- Closes the left flank of a pallet truck's body, beside batteries and lift levers.
- Datum: the body's rear edge (x = 0, forward positive) and the floor.
- Joins on its inner face: a 12 mm deck at 365 to 377 mm height, from x = 25; a 60 mm square beam under it, x = 25 to 85; a 5 mm battery shelf at 565 mm; a 3 mm rear wall at x = 0; a 10 mm post plate from x = 288, from 554 mm up; a 5 mm tab for the electrical panel, 30 mm high, at x = 190 to 195 and centred at 780 mm.
- The front skin starts at x = 300, with its lower edge at 55 mm.
- A battery lid fits inside the wall. Its lower edge is at 808 mm; its crown falls from 885 mm at x = 145 to 840 mm at the rear.
- Lift levers near the rear reach down to 37 mm.
- Battery air: at least 1,500 mm² of opening near the top, closed to a 12 mm finger.
- Half of 34 kg of batteries hangs on it; trucks and pallets may knock it.
- 150 a year.

Everything that is joined to this wall meets its flat inner face, so it can be a plate without bends. It is laser-cut from S235 and welded to deck, beam, shelf, rear wall, post plate and panel tab. A thickness of 5 mm suits knocks better than thin sheet, and the inner plates stiffen it.

It ends at x = 299, which leaves a 1 mm seam to the front skin. The top edge runs level at 860 mm, then curves down to 815 mm at the rear, about 25 to 32 mm under the lid's crown.

At the rear the lower edge is at 38 mm, which covers nearly all of the levers. Further forward it steps up to 60 mm.

Three sloping slots, 7 mm wide and 98 mm long, give about 2,000 mm² of air. They lie just below the lid's edge, where warm air gathers, and are too narrow for a finger.

The model, in CadQuery:

```python
"""Left wall. x runs forward from a point 30 ahead of the body's rear edge, y up from the floor, z inward from the outer face."""

from math import atan2, degrees, dist

import cadquery as cq

WALL = 5
REAR = -30
SEAM = 270
WALL_TOP = 860
VENTS = [((23 - 10 * k, 781 - 28 * k), (113 - 10 * k, 797 - 28 * k)) for k in range(3)]
HOOD_Z1 = 815


def slope(a, b):
    return degrees(atan2(b[1] - a[1], b[0] - a[0]))


def outline(*corners):
    """A wall through corners (x, y) or (x, y, radius)."""
    body = cq.Workplane("XY").polyline([c[:2] for c in corners]).close().extrude(WALL)
    for x, y, r in [c for c in corners if len(c) > 2]:
        body = body.edges(cq.selectors.NearestToPointSelector((x, y, WALL / 2))).fillet(r)
    return body


def slot(a, b, width):
    return (
        cq.Workplane("XY")
        .center((a[0] + b[0]) / 2, (a[1] + b[1]) / 2)
        .slot2D(dist(a, b) + width, width, slope(a, b))
        .extrude(WALL)
    )


def side_wall():
    wall = outline((REAR, 38, 4), (140, 38, 20), (168, 60, 20), (SEAM - 1, 60), (SEAM - 1, WALL_TOP), (115, WALL_TOP, 450), (REAR, HOOD_Z1, 4))
    for a, b in VENTS:
        wall = wall.cut(slot(a, b, 7))
    return wall


result = side_wall()
```
